Five coloured gears turn inside the hollow left track of a toy robot, where a child must see them but not reach them; this part closes the hollow, 100,000 times a year. Taking x outward from the toy's middle, y rearward and z up from the ground, the mouth lies at x 58 and follows a belt line round four arcs (y, z): radius 11.6 at (−67, 28), 17.6 at (26, 34), 13.6 at (6, 52) and 17.6 at (−20, 48). At y −23.5 a nick in the mouth's lower edge, 4 mm wide and 0.6 mm deep, leaves room for the stub of a gate. Two pilot bosses for 2.3 mm screws end at x 54.2, at (−72, 27.5) and (35, 32); four of the gears are loose on posts, with hubs that end at x 56.3 and need about 0.2 mm of float, and the foremost gear, 17.6 mm across its teeth at (−60, 30), has its outer face at x 54.

The gears must show, so the cover is clear ABS, moulded in polished steel and gated at its lower edge, where the nick is. It is a plate 1.5 mm thick with 0.25 mm of room round its outline. Its inner face at x 56.5 keeps the loose gears on their posts and leaves their hubs 0.2 mm.

Two towers 7.6 mm across reach in to the bosses, and wells sink the screw heads below the surface. The front tower overlaps the foremost gear's tooth circle by 0.3 mm in side view. When that gear floats out by 0.2 mm, its teeth reach the plane of the tower's end. A 1.3 mm chamfer on the tower takes away the corner that they would rub on.

Road wheels, a vented hood and a row of studs stand 0.8 mm proud outside. Two of the road wheels ring the screws.

CAD program (CadQuery, mm):

```python
"""Left track cover."""

import math
import cadquery as cq

WALL = 1.5
RIB_DRAFT = 0.6
PASS = 2.6
HEAD_ROOM = 5
TOWER = 7.6
TRACK_X = 58
ROLLS = [(-67, 28, 14), (26, 34, 20), (6, 52, 16), (-20, 48, 20)]
BAND = 2.3
COVER_SCREWS = [(-72, 27.5), (35, 32)]
COVER_CHAMFER = 1.3  # on the ends of the towers, where the foremost gear's teeth pass
ROAD_WHEELS = [(-72, 27.5, 5.4), (35, 32, 7.6), (-16, 56, 7), (-44, 25, 6), (8, 25, 6), (-57, 24, 4.5), (21, 23, 4.5)]
VENTS, VENT_PITCH, VENT_AT = 5, 5.2, (-13, 28)
HOOD = [(-8, 26), (-6, 41), (-10, 45), (-30, 45), (-38.5, 38.5), (-37, 26)]
STUDS, STUD_PITCH, STUD_AT = 13, 7.5, (-20.5, 17.6)
SIDE_X = 51.4
SIDE_W = 2.6
RELIEF = 0.8


def polar(radius, degrees, about=(0, 0)):
    return about[0] + radius * math.cos(math.radians(degrees)), about[1] + radius * math.sin(math.radians(degrees))


def bearing(a, b):
    return math.degrees(math.atan2(b[1] - a[1], b[0] - a[0]))


def side_plane(x, y=0, z=0):
    return cq.Workplane("YZ", origin=(x, y, z))


def belt_ways(circles):
    """The outward direction of each straight run of a belt laid anticlockwise round circles (u, v, radius)."""
    return [bearing(a, b) - math.degrees(math.acos((a[2] - b[2]) / math.dist(a[:2], b[:2]))) for a, b in zip(circles, circles[1:] + circles[:1])]


def belt(plane, circles, grow=0.0):
    ways = belt_ways(circles)
    at = lambda c, angle: polar(c[2] + grow, angle, c)
    outline = plane.moveTo(*at(circles[0], ways[-1]))
    for k, c in enumerate(circles):
        if k:
            outline = outline.lineTo(*at(c, ways[k - 1]))
        middle = ways[k - 1] + (ways[k] - ways[k - 1]) % 360 / 2
        outline = outline.threePointArc(at(c, middle), at(c, ways[k]))
    return outline.close()


def road_wheel(y, z, r):
    """A toothed rim, with a hub and spokes unless a cover screw sits there."""
    wheel = (
        side_plane(TRACK_X, y, z)
        .circle(r - 0.8)
        .circle(r - 1.9)
        .extrude(RELIEF)
        .polarArray(r - 0.7, 0, 360, 2 * round(r))
        .rect(1.4, 1.3)
        .extrude(RELIEF)
    )
    if (y, z) not in COVER_SCREWS:
        wheel = (
            wheel.polarArray(r / 2 - 0.4, 90, 360, 5)
            .rect(r - 2.2, 0.9)
            .extrude(RELIEF)
            .moveTo(0, 0)
            .circle(r / 4)
            .extrude(RELIEF)
        )
    return wheel


def make_left_track_cover():
    inner = TRACK_X - WALL
    cover = belt(side_plane(inner), ROLLS, -BAND - 0.35).extrude(WALL)

    # in relief: vents in a hood, toothed and spoked road wheels, a row of studs
    hood = (
        side_plane(TRACK_X).polyline(HOOD).close().extrude(RELIEF)
        .cut(side_plane(TRACK_X).polyline(HOOD).close().offset2D(-0.9, "intersection").extrude(RELIEF))
    )
    vents = (
        side_plane(TRACK_X)
        .pushPoints([(VENT_AT[0] - k * VENT_PITCH + 1, VENT_AT[1] + 7) for k in range(VENTS)])
        .slot2D(14, 2.2, 75)
        .extrude(RELIEF)
    )
    studs = side_plane(TRACK_X).center(*STUD_AT).rarray(STUD_PITCH, 1, STUDS, 1).slot2D(3, 1.1).extrude(RELIEF)
    cover = cover.union(hood).union(vents).union(studs)
    for y, z, r in ROAD_WHEELS:
        cover = cover.union(road_wheel(y, z, r))

    high = inner - SIDE_X - SIDE_W - 0.2
    towers = (
        side_plane(inner)
        .pushPoints(COVER_SCREWS)
        .circle(TOWER / 2)
        .extrude(-high)
        .faces("<X")
        .chamfer(COVER_CHAMFER)
    )
    cover = cover.union(towers)

    # The room for a screw's head and the driver, from its seat outward, and the hole under it
    seats = side_plane(TRACK_X - 2.2).pushPoints(COVER_SCREWS)
    heads = seats.circle(HEAD_ROOM / 2).extrude(4, taper=-RIB_DRAFT)
    holes = seats.circle(PASS / 2).extrude(-2)
    return cover.cut(heads).cut(holes)


result = make_left_track_cover()
```
